- One half of a starting resistor: about 2.5 milliohms, 700 A for 0.1 s at each start, warming by less than 30 K.
- Datum: a pip 3.2 mm in diameter and 1.4 mm high on the flat top of a copper bar. The bar reaches 6.5 mm left and 13.5 mm right of it.
- The foot is laser-welded to the bar.
- The other half's free end comes in from the right, 12.5 mm above the bar. It is 11 mm wide, with its tip 11.5 mm left of the pip. The two are soldered there, flat on flat, over at least 50 mm².
- Room: 32 mm to the left and 7 mm to front and back. More than 4 mm above the bar, everything right of a line 5 mm left of the pip belongs to the other half.
- Open air under a cover, up to 105 °C. 200,000 a year.

Copper with enough metal to absorb the pulse would have to be about 0.45 m long. Manganin has about 25 times its resistivity: a strip of 11 x 1.4 mm needs 90 mm from the bar's edge to the middle of the lap, 90 x 0.43 / 15.4 = 2.5 milliohms. A start warms that section by about 26 K.

Only some 25 mm is free to the left, so the strip runs out from its foot and folds back three times, climbing to the height of the lap. The folds leave 2.3 mm of air between runs, at an inside radius of 1.15 mm. The last run ends 6.5 mm left of the pip, which gives a lap of 5 x 11 mm.

One width throughout lets the strip be pierced and folded straight from the coil, with no trimming. A 3.4 mm hole drops over the pip and sets the foot for welding. The whole piece is tinned, ready for the solder.

The model, in CadQuery:

```python
"""Resistor.

The bar's top is the plane x = 19, with up towards -x and right towards +y. The pip's axis is at y = 41.5, z = 1.8.
"""

import cadquery as cq

BAR_X0 = 19
STRIP_W, STRIP_T, STRIP_Z, FOLD_R = 11, 1.4, 1.8, 1.85
FIXED_PATH = 47, (32.5, 17, 17, 20.5)
BATTERY_PIP_Y = 41.5
PIP_HOLE = 3.4

start, (run_1, run_2, run_3, run_4) = FIXED_PATH
outer = 2 * FOLD_R + STRIP_T  # across the outside of a fold
inner = 2 * FOLD_R - STRIP_T  # across the inside of a fold

strip = (
    cq.Workplane("XY", origin=(0, 0, STRIP_Z))
    .moveTo(BAR_X0, start)
    .vLine(-run_1)
    .tangentArcPoint((-outer, 0))
    .vLine(run_2)
    .tangentArcPoint((-inner, 0))
    .vLine(-run_3)
    .tangentArcPoint((-outer, 0))
    .vLine(run_4)
    .hLine(STRIP_T)
    .vLine(-run_4)
    .tangentArcPoint((inner, 0))
    .vLine(run_3)
    .tangentArcPoint((outer, 0))
    .vLine(-run_2)
    .tangentArcPoint((inner, 0))
    .vLine(run_1)
    .close()
    .extrude(STRIP_W / 2, both=True)
)

pip_hole = (
    cq.Workplane("YZ", origin=(BAR_X0, BATTERY_PIP_Y, STRIP_Z))
    .circle(PIP_HOLE / 2)
    .extrude(-STRIP_T)
)

result = strip.cut(pip_hole)
```
